We need 3,000 wheel bodies a year for a tracked vehicle that carries twenty of them. Each gets a moulded rubber tyre, 180 mm outside, 10 mm thick and 31 mm wide; its middle plane is the datum. The wheel turns on a fixed axle with two sealed ball bearings, 25 x 47 x 12 mm. Their inner rings are clamped against a 15 mm spacer, which lies from 0.5 to 15.5 mm outboard. A 47 x 10 mm seal closes the inboard side, flush at 22 mm, and a 47 x 10 mm cap the outboard side, flush at 40 mm.

The track's guide horns pass 19 mm inboard of the datum, up to 22 mm above the running face. One wheel normally carries 470 N, and 2.35 kN on a stone. It runs warm, in mud, and its weight is unsprung.

The outer bearing rings turn relative to the load, so a loose ring would creep and wear its seat. Aluminium also grows when warm. I therefore turn the seats to 46.96 mm, tight on the 47 mm rings. The same bore runs out to both ends for seal and cap.

Between the seats a 42 mm bore leaves a shoulder 14.8 mm wide. That is 0.2 mm less than the spacer, so clamping the inner rings can't preload the balls.

The body is 6061-T6, turned from a ring blank. Its rim is 160 mm in diameter and 32 mm wide, which supports the whole tyre and keeps 3 mm from the guide horns. The hub is 58 mm in diameter.

Seven 40 mm holes on a 108 mm circle take out 0.76 kg a wheel, or 15 kg a vehicle. They leave 6 mm of rim under the tyre and about 7 mm between holes.

The model, in FreeCAD:

```python
"""Road wheel."""

import FreeCAD as App
import Part
from FreeCAD import Vector

BOTH = (-1, 1)
WHEEL_D = 180
TYRE_T = 10
TYRE_W = 32
WHEEL_HOLES = (40, 7, 108)
BEARING_D = 47
BEARING_W = 12
HUB_BORE = BEARING_D - 0.04  # R7
SEAL_W = 10
BEARING_GAP = 15
HUB_D, HUB_IN, HUB_OUT = 58, -22, 40  # from the middle of the tyre, outward
BEARING_SEATS = (HUB_IN + SEAL_W + 0.5 + BEARING_W, HUB_IN + SEAL_W + 0.5 + BEARING_W + BEARING_GAP)


def stepped(outside, inside, edge=0.5):
    """Half section of a turned piece. outside and inside run z, diameter, z, diameter, ... z; outer corners are chamfered."""
    def corners(steps):
        return [Vector(steps[k] / 2, 0, steps[k + j]) for k in range(1, len(steps), 2) for j in BOTH]
    ring = corners(outside) + corners(inside)[::-1]
    points = []
    for before, here, after in zip(ring[-1:] + ring, ring, ring[1:] + ring[:1]):
        a, b = here - before, after - here
        if a.cross(b).y < 0:
            cut = min(edge, 0.4 * a.Length, 0.4 * b.Length)
            points += [here - a * (cut / a.Length), here + b * (cut / b.Length)]
        else:
            points.append(here)
    return Part.Face(Part.makePolygon(points + points[:1]))


def bearing_bores(start, seats, end):
    """Seats that stay tight in warm aluminium, as the outer ring turns under the load;
    0.1 deeper than the ring, so that clamping the inner rings can't preload the balls."""
    return start, HUB_BORE, seats[0] + 0.1, 42, seats[1] - 0.1, HUB_BORE, end


d = WHEEL_D
holes = WHEEL_HOLES

half, (hole, count, pcd) = TYRE_W / 2, holes
section = stepped((HUB_IN, HUB_D, -half, d - 2 * TYRE_T, half, HUB_D, HUB_OUT), bearing_bores(HUB_IN, BEARING_SEATS, HUB_OUT))
wheel = section.revolve(Vector(0, 0, 0), Vector(0, 0, 1), 360)
drill = Part.makeCylinder(hole / 2, HUB_OUT - HUB_IN, Vector(pcd / 2, 0, HUB_IN))
wheel = wheel.cut([drill.rotated(Vector(0, 0, 0), Vector(0, 0, 1), 360 * k / count) for k in range(count)])

result = wheel
Part.show(result)
```
